Loose wires behind a motor's resolver must never touch the nut and shaft end that spin there at 5,250 rpm. The resolver's fixed body is 52 mm across; from its rear face the nut, 18.5 mm over its corners, stands 11.4 mm high and the shaft 13 mm, while the motor's cover lies 16.8 mm away. The resolver's own leads leave its side 9 mm below that face, clamp screws leave a circle of 60 mm free around it, and the guard must stay on for life in a warm, vibrating motor, 3,000 a year.

A closed cap on the fixed body covers everything that turns. It is moulded in glass-filled PBT, which insulates if a lead rubs through, and the mould splits at the skirt's rim.

The skirt slips over the 52 mm body with 0.4 mm of play, which silicone adhesive fills. It reaches down 5 mm, so it stays above the leads at 9 mm, and at under 56 mm across it clears the clamp screws. A ledge inside rests on the resolver's rear face and sets the height.

Above it the wall leans in as a cone, from 46 to 24 mm inside, which leaves the corners of the room to the wires. The inside is 14.8 mm high, 1.8 mm above the shaft's end. The top stands at 16.3 mm, only 0.5 mm under the cover, so the cap cannot come off even if the adhesive fails. Walls are 1.5 mm throughout, with rounded outer edges.

The model, in build123d:

```python
"""Resolver cap. It sits on the resolver, and keeps the leads off the turning nut."""

import math
from build123d import *

DRAFT = 1
LEAD_IN = 0.5
FLANGE_T = 16
FRAME_L = 104
FRAME_END = FLANGE_T + FRAME_L
HOUSING_L = 39
GASKET_GAP = 0.8
COVER_AT = FRAME_END + HOUSING_L + GASKET_GAP
COVER_L = 23.5
COVER_T = 3.5
RESOLVER_AT = 143
RESOLVER_D = 52
RESOLVER_L = 20
CAP_T = 1.5
CAP_SKIRT = 5
CAP_FIT = 0.4  # play round the resolver, filled with silicone adhesive
CAP_CONE = (46, 24)  # inside, at the resolver and at the top
CAP_PLAY = 0.5  # under the cover, which keeps it on


def tan(degrees):
    return math.tan(math.radians(degrees))


def half_section(points):
    """A half section (radius, z) to revolve about z."""
    with BuildSketch(Plane.XZ) as half:
        with BuildLine():
            Polyline(*points, close=True)
        make_face()
    return half.sketch


CAP_AT = RESOLVER_AT + RESOLVER_L
CAP_H = COVER_AT + COVER_L - COVER_T - CAP_PLAY - CAP_AT
CAP_BORE_R = (RESOLVER_D + CAP_FIT) / 2
CAP_INSIDE = [
    (0, CAP_H - CAP_T), (CAP_CONE[1] / 2, CAP_H - CAP_T), (CAP_CONE[0] / 2, 0), (CAP_BORE_R, 0), (CAP_BORE_R, LEAD_IN - CAP_SKIRT), (CAP_BORE_R + LEAD_IN, -CAP_SKIRT),
]

skirt, (foot, top) = CAP_BORE_R + CAP_T, (d / 2 + CAP_T / 2 for d in CAP_CONE)
lean = (CAP_SKIRT + CAP_T) * tan(DRAFT)
with BuildPart() as cap:
    revolve(half_section([*CAP_INSIDE, (skirt + lean, -CAP_SKIRT), (skirt, CAP_T), (foot, CAP_T), (top, CAP_H), (0, CAP_H)]), Axis.Z)
    rims = cap.edges().filter_by(GeomType.CIRCLE)
    fillet(rims.filter_by_position(Axis.Z, CAP_T - 0.1, CAP_H + 0.1), 1)

result = cap.part
```
